- Locks the folding joint of a drone's rotor arm open for flight, by gloved hand; 3,000 a year.
- Datum: the joint's face, with x outward along the arm.
- The folding half is a 50 mm round sleeve with an M50 x 3 outside thread from x 39 to 76. A 40 mm tube follows.
- The fixed half sends a half-round tongue over the sleeve to x 34. Its outside is a cone, 61 mm across at x 0, narrowing by 4° a side. A land on the sleeve's other half continues the cone at x 29 to 32.
- The hinge lug reaches x 15.
- To fold, the tongue must be wholly free, and the part must stay on the arm.
- Up to 45 N m tries to open the joint, about a pin 36 mm off the arm's axis.
- Spray, grit, sun.

A threaded ring with a matching 4° cone wedges the tongue onto the sleeve and takes up play as it turns. It begins at x 16, clear of the lug, and ends at x 59.

When the joint tries to open, the tongue pushes outward on the skirt about 25 mm from the face: 45 N m / 0.025 m = 1.8 kN. Two cuts through a 4 mm wall over 18 mm of length carry that at some 13 MPa, which suits glass-filled nylon.

The thread is 16 mm long, over five turns. Backing off seven turns moves the cap 21 mm, past the tongue's end, while it still holds on the sleeve.

Eighteen ribs, 74 mm across, give a wet glove its grip. The cap is moulded with a plain bore and the thread is cut on a lathe, which saves an unscrewing core in the mould.

The part in CadQuery (millimetres):

```python
"""Lock cap. Its thread runs on the sleeve, and its cone draws the tongue tight."""

import math
import cadquery as cq

SLEEVE_R = 25
TONGUE_R = 30.5
TONGUE_TAPER = 4
CAP_START, CAP_THREAD, CAP_END, CAP_R, CAP_RIBS = 16, 43, 59, 37, 18


def tan(degrees):
    return math.tan(math.radians(degrees))


def turn_x(profile):
    """Revolves a profile of (x, radius) about X; the seam lies on -Y."""
    return cq.Workplane("XY").polyline([(x, -r) for x, r in profile]).close().revolve(360, (0, 0, 0), (1, 0, 0))


def tongue_r(x):
    return TONGUE_R - x * tan(TONGUE_TAPER)


skirt = tongue_r(CAP_START) + 4

rib = (
    cq.Workplane("YZ", origin=(CAP_START, 0, 0))
    .polyline([(skirt - 2.5, -2), (CAP_R, -2), (CAP_R, 2), (skirt - 2.5, 2)])
    .close()
    .workplane(offset=CAP_THREAD - 3 - CAP_START)
    .polyline([(skirt - 2.5, -1.6), (CAP_R - 1, -1.6), (CAP_R - 1, 1.6), (skirt - 2.5, 1.6)])
    .close()
    .loft(combine=False)
)

cap = turn_x([
    (CAP_START, tongue_r(CAP_START) + 0.6),
    (CAP_START, skirt),
    (CAP_THREAD - 1.5, skirt - 1.7),
    (CAP_THREAD + 1.5, SLEEVE_R + 3.7),
    (CAP_END, SLEEVE_R + 3.4),
    (CAP_END, SLEEVE_R),
    (CAP_THREAD, SLEEVE_R),
    (CAP_THREAD - 2, tongue_r(CAP_THREAD - 2)),
    (CAP_START + 1, tongue_r(CAP_START + 1)),
])
cap = cap.faces(">X").edges(cq.selectors.RadiusNthSelector(-1)).fillet(1.5)

for k in range(CAP_RIBS):
    cap = cap.union(rib.rotate((0, 0, 0), (1, 0, 0), k * 360 / CAP_RIBS))

result = cap
```
